- Shaft of a drone's outer-rotor motor. It turns with the rotor.
- Datum: lower face of the lower bearing, z up. Two 12 × 28 × 8 mm bearings stand at z 0 to 8 and 17 to 25, with a spacer between their inner rings.
- The rotor bell sits on the upper ring, z 25 to 37, with a 12.00 mm bore. A 1 mm cover follows.
- The propeller hub starts at z = 38 and centres in an 18.1 mm recess, 2.5 mm deep.
- Bell, rings and spacer must be clamped together along the shaft. A tool reaches it only from below, before the motor is screwed onto its case; after that, 9 mm stays free there for a screw's head and washer.
- Loads: 245 N of thrust upward and 14 N m of bending. Motor torque goes from bell to hub, not through the shaft.
- Rain and spray mist, 3,500 rpm.
- 2,000 a year.

The shaft centres three things, so bearing seat, bell seat and head are turned in one chucking and run true to each other. 303 stainless machines freely and needs no coating that would upset the fits.

It is 12 mm thick in the bearings. Above them it grows to 12 p6, 12.018 to 12.029 mm, to centre the bell by a light press in its bore, which the bell's designer is asked to hold to H7. A seat of 12.04 mm would be too heavy a press: 0.04 mm of interference brings the aluminium bell to about 250 MPa at the bore, close to its yield of 276 MPa. With p6 in H7 the interference is 0.029 mm at most, and the stress about 180 MPa. At the loose end it is nil, but the clamped stack holds the bell, so the press need only centre it. An 18 mm head, 3 mm thick, lies on the bell, and its upper 2 mm centres the hub.

From below, an M5 thread takes a screw with a washer. The shaft ends 0.2 mm inside the lower ring, so the washer presses on the ring and the whole stack is clamped up to the head. Thrust passes through this screw: 245 N over 14.2 mm² adds at most 17 MPa to its preload.

Bending peaks at the upper bearing: 14 N m over 170 mm³ is 82 MPa. The tapped hole ends about 14.5 mm up, so the shaft is solid there.

The model, in CadQuery:

```python
"""Motor shaft, head up. The brief's z = 0 lies at z = 63 here."""

import cadquery as cq

BELL_TOP = 100
SHAFT_D = 12
SHAFT_TIGHT = 0.024  # the bell's seat is 12 p6, drawn at the middle of its tolerance
SHAFT_HEAD = (18, 3)
BEARING = (28, 8)
BEARING_Z = (63, 80)


def turned(corners, z=0):
    """A solid of revolution from corners (radius, height), with its foot at z."""
    return cq.Workplane("XZ", origin=(0, 0, z)).polyline(corners).close().revolve(360, (0, 0, 0), (0, 1, 0))


TOWER_TOP = BEARING_Z[1] + BEARING[1]
SHAFT_END = BEARING_Z[0] + 0.2


def make_motor_shaft():
    r, tight, (head_d, head_t) = SHAFT_D / 2, SHAFT_TIGHT / 2, SHAFT_HEAD
    shaft = turned([(0, SHAFT_END), (r - 0.5, SHAFT_END), (r, SHAFT_END + 0.5), (r, TOWER_TOP), (r + tight, TOWER_TOP + 0.5), (r + tight, BELL_TOP),
                    (head_d / 2, BELL_TOP), (head_d / 2, BELL_TOP + head_t - 0.5),
                    (head_d / 2 - 0.5, BELL_TOP + head_t), (0, BELL_TOP + head_t)])
    return shaft.cut(turned([(0, 0), (2.5, 0), (2.5, 10), (2.1, 10), (2.1, 13), (0, 14.26)], SHAFT_END))  # M5


result = make_motor_shaft()
```
